Design the last fixed piece of a robot's forearm, 248 mm long between its end faces; distances count from the rear face. At the rear it joins a 204 mm tube with a spigot 124 mm across and 5 long, twelve M10 screws on a 150 mm circle and an 8 mm pin 75 mm below the axis. At the front sits a reducer: 190 mm flange, 156 mm pilot 11 long, sixteen M8 screws on 173 mm, and a 146 mm body reaching 56 mm back inside. Shafts 46 mm across run through the middle. A post for a hose tray stands at 112 mm, 18 mm off centre and 97 above the axis, on an M8 screw. A gauge bracket needs a flat 97 mm below the axis at the front edge, with M6 screws 8 and 22 mm from it. Customers want three M8 threads on top. Loads are 3.6 kN m in bending and 1,960 N m in torsion. 300 a year, indoors.

Both ends are flanges, and the middle is just a tube between them. I carry on the neighbour's 204 mm outside and use an 11 mm wall. The bending then makes only about 12 MPa, so A356 is ample and keeps weight off the end of the arm.

It is sand-cast lying down, round one core. The core is 182 mm across at its widest and narrows in two steps to 149 at the front, which clears the 146 mm body and leaves metal for the M8 threads. At the rear it closes to 116 mm, so the M10 threads get a solid flange.

Torsion passes through the rear screws by friction: 14.5 kN each at 0.15, within an M10's preload.

Both ends are turned, so pilots and faces run true to one axis. The outside steps down to 196 mm at the front, where the gauge flat is milled. Post seat, pin hole and threads are cut in a jig. A small cast pad stands on one side.

The model, in build123d:

```python
"""Wrist housing. X runs forward along the axis: the rear face is at x = 628, the wrist centre at x = 1200."""

import math
from collections import namedtuple
from functools import cache
from build123d import *

ARM_LENGTH = 1200
DRAFT = 1.5
LEAD_IN = 0.5
SEAT_PLAY, PILOT_PLAY = 0.15, 0.1  # on seats in the castings, over and up to 180 across
PITCH = {3: 0.5, 4: 0.7, 5: 0.8, 6: 1, 8: 1.25, 10: 1.5, 12: 1.75, 16: 2, 18: 1.5, 20: 2.5, 24: 3}
O, X, Y, Z = Vector(0, 0, 0), Vector(1, 0, 0), Vector(0, 1, 0), Vector(0, 0, 1)
ON = (Align.CENTER, Align.CENTER, Align.MIN)
Holes = namedtuple("Holes", "at way d depth kind", defaults=["drill"])


def facing(at, way):
    """The plane through a point that looks along a direction."""
    across = X if abs(way.X) < 0.9 else Y
    return Plane(origin=at, x_dir=across - way * across.dot(way), z_dir=way)


def polar(radius, angle, z=0):
    return Vector(radius * math.cos(math.radians(angle)), radius * math.sin(math.radians(angle)), z)


def bolt_circle(at, way, diameter, count=None, angles=None):
    """Points on a circle; evenly spaced ones straddle the centre lines."""
    angles = angles or [(k + 0.5) * 360 / count for k in range(count)]
    return [facing(at, way).from_local_coords(polar(diameter / 2, a)) for a in angles]


def outline(corners):
    """A flat face through corners (u, v) or (u, v, radius)."""
    turn = sum(a[0] * b[1] - a[1] * b[0] for a, b in zip(corners, [*corners[1:], corners[0]]))
    face = Face(Wire.make_polygon([c[:2] for c in corners[::1 if turn > 0 else -1]]))
    for u, v, radius in (c for c in corners if len(c) == 3):
        face = face.fillet_2d(radius, [face.vertices().sort_by_distance((u, v, 0))[0]])
    return face


def revolved(corners, way=Z, at=O, mode=Mode.ADD):
    """Revolves a half section, (radius, height along way), in the part being built."""
    end = facing(at, way)
    revolve(Plane(origin=at, x_dir=end.x_dir, z_dir=-end.y_dir) * outline(corners), Axis(at, way), mode=mode)


def tapered(plane, face, height, angle=DRAFT, mode=Mode.ADD):
    """Extrudes a flat face from a plane, with draft."""
    add(plane * Solid.extrude_taper(face, Z * height, angle), mode=mode)


def rounded(width, height, radius):
    return outline([(sx * width / 2, sy * height / 2, radius) for sx, sy in ((-1, -1), (1, -1), (1, 1), (-1, 1))])


def cut_holes(table):
    for holes in table.values():
        r, depth = holes.d / 2, holes.depth
        wall = [(r, 0), (r, -depth)]
        if holes.kind == "tap":
            pitch = PITCH[holes.d]
            wall += [(r - pitch / 2, -depth), (r - pitch / 2, -depth - 2 * pitch)]
        if holes.kind == "seat":
            wall = [(r + LEAD_IN, 0), (r, -LEAD_IN), (r, -depth)]
        tip = wall[-1][1] - 0.6 * r * holes.kind.endswith("blind")
        tool = Solid.revolve(Plane.XZ * outline([(0, 0), *wall, (0, tip)]), 360, Axis.Z)
        with Locations(*[facing(at, holes.way) for at in holes.at]):
            add(tool, mode=Mode.SUBTRACT)


Reducer = namedtuple("Reducer", "d flange proud pilot body depth circle screw count output out_circle out_screw boss")
SMALL = Reducer(190, 14, 10, 156, 146, 56, 173, 8, 16, 144, 120, 10, 0)
PILOT_DEPTH = 12


def reducer_seat(name, unit, at, way):
    return {f"{name} pilot": Holes([at], way, unit.pilot + (PILOT_PLAY if unit is SMALL else SEAT_PLAY), PILOT_DEPTH, "seat"),
            f"{name} screws": Holes(bolt_circle(at, way, unit.circle, unit.count), way, unit.screw, 18 if unit is SMALL else 24, "tap")}


BRIDGE_FOOT = (28, 6)
BRIDGE_SCREWS = (7, 21)


def bridge_screws(plane):
    return Holes([plane.from_local_coords(X * x) for x in BRIDGE_SCREWS], plane.z_dir, 6, 12, "tap")


def flat_seat(plane, length, width):
    """Mills a flat on a round casting."""
    with Locations(plane):
        Box(length, width, 10, align=ON, mode=Mode.SUBTRACT)


ARM_FRONT = 428
TUBE_R, TUBE_WALL = 102, 11
WRIST_REAR = ARM_FRONT + 200
FORK_REAR = -300  # from the wrist centre
WRIST_FRONT = ARM_LENGTH + FORK_REAR - SMALL.flange - SMALL.proud
JOINT_CIRCLE, JOINT_SCREWS = 150, 12
JOINT_PILOT = 124
JOINT_PIN = Vector(WRIST_REAR, 0, -JOINT_CIRCLE / 2)
WRIST_SKIN = [(0, WRIST_REAR), (TUBE_R, WRIST_REAR), (TUBE_R, 835, 20), (98, 850, 20), (98, WRIST_FRONT), (0, WRIST_FRONT)]
WRIST_ROOM = [(0, WRIST_REAR), (58, WRIST_REAR), (58, WRIST_REAR + 32, 4), (TUBE_R - TUBE_WALL, WRIST_REAR + 36, 10), (TUBE_R - TUBE_WALL, 715, 20),
              (82, 740, 20), (82, 825, 10), (74.5, 842, 10), (74.5, WRIST_FRONT), (0, WRIST_FRONT)]
EQUIPMENT_THREADS = ((755, -20), (755, 20), (811, 0))
WRIST_PAD, WRIST_PAD_SIZE = Vector(748, -100), (52, 24, 44)
GAUGE4_SEAT = facing(Vector(WRIST_FRONT - BRIDGE_FOOT[0] - 1, 0, -97), -Z)
STAY_FOOT = Vector(740, -18, 97)  # of the post under the hose tray
WRIST_HOLES = {
    **reducer_seat("reducer 4", SMALL, X * WRIST_FRONT, X),
    "extension pilot": Holes([X * WRIST_REAR], -X, JOINT_PILOT + PILOT_PLAY, 6, "seat"),
    "extension screws": Holes(bolt_circle(X * WRIST_REAR, X, JOINT_CIRCLE, JOINT_SCREWS), -X, 10, 23, "tap"),
    "extension pin": Holes([JOINT_PIN], -X, 8, 12, "ream blind"),
    "gauge bridge screws": bridge_screws(GAUGE4_SEAT),
    "stay face": Holes([STAY_FOOT + Z * 5], Z, 20, 5, "spot"),
    "stay screw": Holes([STAY_FOOT], Z, 8, 20, "tap through"),
    **{f"equipment thread {a}": Holes([X * x + Z.rotate(Axis.X, a) * TUBE_R], Z.rotate(Axis.X, a), 8, 12, "tap") for x, a in EQUIPMENT_THREADS}}


@cache
def wrist_body():
    with BuildPart() as body:
        revolved(WRIST_SKIN, X)
        for way in (Z, -Z):
            tapered(facing(WRIST_PAD, way), rounded(*WRIST_PAD_SIZE[:2], 5), WRIST_PAD_SIZE[2] / 2, 2 * DRAFT)
    return body.part


with BuildPart() as housing:
    add(wrist_body())
    revolved(WRIST_ROOM, X, mode=Mode.SUBTRACT)
    flat_seat(GAUGE4_SEAT.shift_origin(GAUGE4_SEAT.origin + X * 15), 32, 70)
    cut_holes(WRIST_HOLES)

result = housing.part
```
